12,000 hinge pins a year, six for each floor-cleaning robot. They join the links that lower its brushes and squeegee.

- At every joint the pin crosses two outer steel cheeks, 5 mm thick, whose outside faces are 93.4 mm apart.
- Holes are reamed to 10.0 in steel, or are plastic bushes with a bore of 10.04. The pin turns in the bushes slowly, by up to 25°.
- It goes in from one side. On the far side it is kept by a DIN 6799 clip of size 8, 1 mm thick, on a groove of 8 mm diameter.
- The joints need a little side play, about 0.6 in all.
- Worst joint: an actuator eye 20 wide pulls in the middle with 900 N at stall, carried by the two outer cheeks.
- The pin sits close to the floor in dirty water and detergent, and is pulled for repairs years later.

A pin that must still come out after years in detergent should not rust, so it is 304 stainless steel. At 12,000 a year I cold head it from wire and roll the groove; turning would cut away most of the bar around a 15 mm head.

The shank is 9.9, which slides through the 10.0 holes. From head to groove it measures 94.0, which is 0.6 more than the cheeks. The head is 15 × 3. The groove is 1.05 wide for the 1 mm clip, and 3.45 mm of shank remain behind it, chamfered to find the holes. The clip can shift 0.05 in that groove, so the side play is 0.65. In a groove of 1.3 it could shift 0.3, and the play would be 0.9, 0.3 more than the joints should have.

At stall the moment is 900 × 88.4 / 4 − 900 × 20 / 8 = 17.6 N m, or 185 MPa, below the 205 of even soft 304. A pin of 8 mm would see 351. The groove lies outside the cheeks, where nothing bends it.

The model, in CadQuery:

```python
"""Link pin. Headed, with a groove for a DIN 6799 clip; z = 0 under the head."""

import cadquery as cq

LINK_T = 5
LINK_Y = 41.7
PIN_SHANK, PIN_HEAD, PIN_GROOVE, PIN_TIP = 9.9, (15, 3), (8, 1.05), 4.5  # a wider groove would add to the side play
SIDE_PLAY = 0.3

LINK_GRIP = 2 * (LINK_Y + LINK_T + SIDE_PLAY)

r, grip, (head, height), (root, width) = PIN_SHANK / 2, LINK_GRIP, PIN_HEAD, PIN_GROOVE
end = -grip - PIN_TIP

# A half section (radius, z) that is revolved about z.
pin = (
    cq.Workplane("XZ")
    .polyline([
        (0, height),
        (head / 2 - 0.5, height),
        (head / 2, height - 0.5),
        (head / 2, 0),
        (r, 0),
        (r, -grip),
        (root / 2, -grip),
        (root / 2, -grip - width),
        (r, -grip - width),
        (r, end + 1),
        (r - 1, end),
        (0, end),
    ])
    .close()
    .revolve(360, (0, 0, 0), (0, 1, 0))
)

result = pin
```
